Dirt and air must pass from a moving suction head to a fixed dust bin in our robot vacuum. Design the flexible link; 300,000 a year.

Datum: the middle of the head's outlet, on its flat rear face, with the head down. The outlet is 54 mm wide and 13 high, with 3 mm corners. Around it, 1.5 mm out, runs a groove about 1 mm wide and 2.6 deep. The bin well's wall is 11 mm behind, and leans 1° toward the head at the top. Its inlet is 52 wide and 19 high, centred 5 mm above the datum. Over rugs the head tilts 7.5°, and the outlet rises 9.4 mm and draws 3.6 mm away from the well. The link may resist with 6 N at most. Keep within 42 mm to either side, and above a floor 14.5 mm below the datum. The air carries grit and hair, at up to 15 kPa below the room's pressure when blocked.

The travel, 9.4 mm, nearly equals the 11 mm gap, so a straight sleeve would have to stretch by more than half. Three walls folded into one another put some 26 mm of rubber in that gap.

The head only rises, so the folds aren't concentric. Each is set higher than the last: from the tongue to the foot they step out by 13.6 mm above, and by only 4 mm below. The outlet can climb inside them.

The walls are 1 mm of soft EPDM, 30 Shore A, for an estimated 6 N at full rise. It is pressed in a heated mould whose halves reach into the folds from both ends.

A tongue 1 mm thick presses into the head's groove, and so follows the head without glue. At the other end a flat foot, about 79 × 38 mm, is glued to the well around its inlet; it follows the wall's slope. Whether the thin walls keep their shape at 15 kPa, with the mouth blocked, is to be tested.

The model, in CadQuery:

```python
"""Bellows. Three thin walls of soft rubber (30 Shore A), folded into one another, lead from the tongue in the throat to the foot on the well. Each is wider above than below,
so that the throat can rise 9.4 mm within them; their 26 mm of length take that with about 6 N.
The throat is the head's outlet. Its middle, the brief's datum, lies at (0, 20.6, 36.5); y points to the well, and z up."""

from math import radians, tan
import cadquery as cq

DRAFT = 1
FLOOR_TOP = 22
THROAT, THROAT_Y = (-27, 27, 30, 43), 20.6
TONGUE = (1.5, 1, 2.6)
WELL_Y = (31, 94)
WELL_HALF = (66, 46)
WELL_TOP = 72.9

REAR = cq.Plane(origin=(0, 0, 0), xDir=(-1, 0, 0), normal=(0, 1, 0))  # sketch (-x, z), depth toward the rear


def slope(height, angle=DRAFT):
    return height * tan(radians(angle))


def round_throat(out, up=0.0):
    """The throat's outline, so far out and so far up."""
    x0, x1, z0, z1 = THROAT
    return (
        cq.Sketch()
        .push([((x0 + x1) / 2, (z0 + z1) / 2 + up)])
        .rect(x1 - x0 + 2 * out, z1 - z0 + 2 * out)
        .reset()
        .vertices()
        .fillet(3 + out)
        .reset()
    )


def well_y(z):
    """Where the well's front face lies at a height."""
    return WELL_Y[0] + slope(WELL_TOP - z)


def ring(outer, inner, y0, y1):
    """A straight ring between two outlines, from y0 to y1."""
    start = cq.Workplane(REAR).workplane(offset=y0)
    hollow = start.placeSketch(inner).extrude(y1 - y0, combine=False)
    return start.placeSketch(outer).extrude(y1 - y0, combine=False).cut(hollow)


BELLOWS_WALL, BELLOWS_CROWN, BELLOWS_LEAN, BELLOWS_RISE, BELLOWS_FOOT = 1, 1.7, 1.8, 1.6, 1.8

(out, width, depth), half = TONGUE, BELLOWS_WALL / 2
face, well = THROAT_Y + 0.1, well_y(sum(THROAT[2:]) / 2)
ends = [face + 0.4, well - 2, well - 2, face + 1.4, face + 1.4, well - 0.4]  # y at both ends of each wall


def lean(k, by=0.0):
    return round_throat(
        out + width / 2 + (k + 1) // 2 * BELLOWS_LEAN + k // 2 * BELLOWS_CROWN + by,
        (k + 1) // 2 * BELLOWS_RISE,
    )


def leaning(k, by):
    """The solid within one side of a wall, from end k to the next."""
    far = cq.Location(cq.Vector(0, 0, ends[k + 1] - ends[k]))
    return (
        cq.Workplane(REAR)
        .workplane(offset=ends[k])
        .placeSketch(lean(k, by), lean(k + 1, by).moved(far))
        .loft(ruled=True, combine=False)
    )


part = leaning(4, half).cut(leaning(4, -half))
for k in (2, 0):
    part = part.union(leaning(k, half).cut(leaning(k, -half)))

for k, way in ((1, 1), (3, -1)):
    part = part.union(ring(lean(k + 1, half), lean(k, -half), ends[k], ends[k] + way * BELLOWS_WALL))

part = part.union(ring(round_throat(out + width), round_throat(out), ends[0], THROAT_Y - depth + 0.2))

bin_well = (
    cq.Workplane("YZ")
    .polyline([
        (well_y(WELL_TOP), WELL_TOP),
        (well_y(FLOOR_TOP), FLOOR_TOP),
        (WELL_Y[1], FLOOR_TOP),
        (WELL_Y[1], WELL_TOP),
    ])
    .close()
    .extrude(WELL_HALF[1], both=True)
)
foot = ring(lean(5, BELLOWS_FOOT), lean(5, -half), ends[5] - 1, well + 1).cut(bin_well)

result = part.union(foot)
```
